In a drone's tilting cradle, two of these bars carry the camera tray between the side plates. The camera tilts from 20 degrees up to straight down. Heights count down from the tilt axis, widths from the middle. The side plates' inner faces are 172 mm apart, and one M3 x 8 screw comes through each 2 mm plate at 45 down. The tray, 108 mm wide, lies with its underside at 53.5 and is held by M3 screws 48 to each side, which reach 5 mm below it. A camera screw's head, 13 mm wide and 2 mm high, slides fore and aft under the tray, centred 6 mm left, and must cross the front bar. A video converter is taped on top at 41.75, from 58 to 85 on the right. The bars' centrelines lie 13 and 35 mm behind the tilt axis, on which the camera is slid to balance. Camera and gusts together load the pair with 20 N, acting at that axis; the ground is 74.5 down, and 400 bars are needed a year.

The screws at the ends and the tray lie at different heights, so the bar is cranked: its middle drops 11.75 mm between 57 and 72 mm from the centre. I rout the profile from 6 mm 6061-T6 plate. Laminate would be lighter, but a thread in its edge would split the layers.

The bar is 6.5 mm high throughout, which puts its lowest face at 60 and leaves 14.5 mm to the ground. Both ends are tapped M3, 7.5 mm deep, and two M3 holes at ±48 take the tray.

A notch in the top, 32 mm long and 2.5 mm deep, lets the camera screw's head slide through. It is centred, though the screw isn't, so that the bar fits either way round. Under it 4 mm of height remain. With the camera level, the load acts 13 mm ahead of the front bar, which therefore takes 20 × 35 / 22 = 32 N, while the rear one is pulled up with 12 N. With the camera tilted about 50 degrees down, the load passes 57 mm from the rear bar's end screws, and the front bar takes 20 × 57 / 22 = 52 N. Even with its 52 N in the middle of the span, the front bar sees 52 × 172 / 4 / 16 = 140 MPa there. The load's pull along the lens adds at most 20 × 172 / 4 / 24 = 36 MPa, and 6061-T6 yields at about 240. The raised right end gives the converter a flat seat about 10 mm wide; the rest of it stands out over the ramp.

The part in build123d (millimetres):

```python
"""Cross bar. Lies flat: y is the height under the tilt axis."""

from build123d import *

THREAD_DEPTH, DRILL_DEPTH = 7.5, 10  # blind M3 holes
TRAY_PLATE = 3
CHEEK_X = 86
BAR_THICK = 6
BAR_HEIGHT = 6.5
BAR_END_Z = -45
BAR_RAMP = (57, 72)
BAR_BEND = 8
BAR_NOTCH = (32, 2.5)  # lets the camera screw's head slide past
CAMERA_BASE, CAMERA_PAD = -49, 1.5
CAMERA_TRAY_HOLES = 96
BAR_TOP = CAMERA_BASE - CAMERA_PAD - TRAY_PLATE
CUT = Mode.SUBTRACT


def section(points):
    """The half section of a round piece, from (radius, z) corners."""
    with BuildSketch(Plane.XZ) as half:
        Polygon(*points, align=None)
    return half.sketch


def blind_thread(d, core, thread, drilled):
    """A blind tapped hole from z = 0 downward, with its drill's point."""
    with BuildPart() as hole:
        revolve(section([(0, 0), (d / 2, 0), (d / 2, -thread), (core / 2, -thread), (core / 2, -drilled), (0, -drilled - 0.3 * core)]), Axis.Z)
    return hole.part


end_top = BAR_END_Z + BAR_HEIGHT / 2
right = [(BAR_RAMP[0], BAR_TOP), (BAR_RAMP[1], end_top), (CHEEK_X, end_top)]
upper = [(-x, y) for x, y in right[::-1]] + right
with BuildPart() as bar:
    with BuildSketch() as outline:
        Polygon(*[(x, y - BAR_HEIGHT) for x, y in upper], *upper[::-1], align=None)
        fillet([v for v in outline.vertices() if abs(v.X) < CHEEK_X - 1], BAR_BEND)
        with Locations((0, BAR_TOP)):
            SlotOverall(BAR_NOTCH[0], 2 * BAR_NOTCH[1], mode=CUT)
    extrude(amount=BAR_THICK)
    with Locations(*[Pos(side * CHEEK_X, BAR_END_Z, BAR_THICK / 2) * Rot(0, side * 90, 0) for side in (-1, 1)]):
        add(blind_thread(3, 2.5, THREAD_DEPTH, DRILL_DEPTH), mode=CUT)
    with Locations(Plane.XZ), Locations((0, BAR_THICK / 2)), GridLocations(CAMERA_TRAY_HOLES, 0, 2, 1):
        Hole(1.5)

result = bar.part
```
